In a pallet-lifting robot, this part carries the lift's gearbox between two upright steel webs whose inner faces are 484 mm apart. Take the middle of that gap as datum: the gearbox stands on top, held by four M8 screws on 110 × 56 mm, and its output shaft points down through the part, with a sprocket hub of 30 mm diameter on it, and can slide 7 mm to front or rear to tension a chain. A chain idler hangs underneath on an M10 screw, 59 mm left and 88 mm to the rear; the chain's middle runs 8.4 mm below the underside, its pins come within 1.6 mm of it, and the chain loads the idler with 0.9 kN. Two electrical cases also sit on top, with M4 screws at 85 and 199 mm to the right and at 80 and 204 mm to the left. We need 200 a year, for dry indoor use.

Everything mounts on one level, so a flat plate does the job: 8 mm S235, laser-cut and tapped, welded between the webs. It is 484 × 96 mm, and 8 mm of steel gives the M8 and M10 screws enough thread without nuts.

The hub passes through a slot 44 wide and 58 long. That leaves 7 mm round the hub at either end of its travel.

The idler lies 40 mm behind the plate's rear edge, so a tab 60 mm wide reaches out to it in the same blank. The chain pulls 12.4 mm below the plate's middle: 890 N × 12.4 / 533 mm³ is 21 MPa across the idler's hole. A separate bracket would add a joint between gearbox and idler, whose spacing sets the chain's wrap.

Two further slots, 96 × 36 mm, open the plate under the electrical cases.

The part in build123d (millimetres):

```python
"""Bridge. The tab at its rear edge carries the chain's idler."""

from math import cos, radians, sin
from build123d import *

SIDES = (-1, 1)
CORNERS = [(-1, -1), (1, -1), (1, 1), (-1, 1)]
LIFT_BOX_SCREWS = (110, 56)
TAKE_UP = 14
IDLER = (-59, -200)
IDLER_TAB = (60, 15)
IDLER_BORE = 10
WEB_X = 242
PLATE_T = 8
BRIDGE_Y = -112
BRIDGE_WIDTH = 96
CASES = {
    "Servo drive": (70, 140, 44, "PSS", "SPS"), "Bus block": (270, 24, 40, "TTTT", "TT"), "Fuse": (44, 40, 36, "TT", "TT"), "Breaker": (44, 50, 56, "TT", "TT"),
    "Contactor": (44, 44, 56, "TT", "TT"), "Precharge unit": (44, 50, 36, "TT", "T"), "Charge relay": (44, 50, 36, "TT", "TT"),
    "Converter 24 V": (100, 62, 44, "", "TTTTT"), "Converter 12 V": (56, 60, 32, "", "TTT"), "Braking resistor": (110, 60, 40, "", "T"),
    "Computer": (150, 90, 56, "", "SSSSS SSSS"), "Router": (76, 60, 28, "", "SSSS"), "Safety controller": (150, 76, 70, "", "SSSSSSSS SSSSSSSS"),
    "Brake release": (140, 46, 70, "", "SSSSS")}
EAR = 7
ON_BRIDGE = [("Converter 24 V", 142, 0, 0), ("Braking resistor", -142, 0, 0)]


def grid(x, y):
    return [(sx * x / 2, sy * y / 2) for sx, sy in CORNERS]


def rounded(points, radius):
    """A polygon with round corners."""
    turning = sum(a[0] * b[1] - a[1] * b[0] for a, b in zip(points, [*points[1:], points[0]]))
    with BuildSketch() as outline:
        Polygon(*(points if turning > 0 else points[::-1]), align=None)
        if radius:
            fillet(outline.vertices(), radius)
    return outline.sketch


def window(x0, x1, y0, y1, radius=10):
    return rounded([(x0, y0), (x1, y0), (x1, y1), (x0, y1)], radius)


def ear_holes(cases):
    """The screw holes of cases on their plate."""
    return [(x + s * (CASES[name][0] / 2 + EAR) * cos(radians(turn)), y + s * (CASES[name][0] / 2 + EAR) * sin(radians(turn))) for name, x, y, turn in cases for s in SIDES]


x, y = IDLER[0], IDLER[1] - BRIDGE_Y
with BuildPart() as bridge:
    with BuildSketch():
        Rectangle(2 * WEB_X, BRIDGE_WIDTH)
        add(window(x - IDLER_TAB[0] / 2, x + IDLER_TAB[0] / 2, y - IDLER_TAB[1], 0))
        SlotCenterToCenter(TAKE_UP, 44, rotation=90, mode=Mode.SUBTRACT)
        with GridLocations(2 * ON_BRIDGE[0][1], 1, 2, 1):
            SlotOverall(96, 36, mode=Mode.SUBTRACT)
    extrude(amount=PLATE_T)
    for size, points in ((8, grid(*LIFT_BOX_SCREWS)), (4, ear_holes(ON_BRIDGE)), (IDLER_BORE, [(x, y)])):
        with Locations(*points):
            Hole(size / 2)

result = bridge.part
```
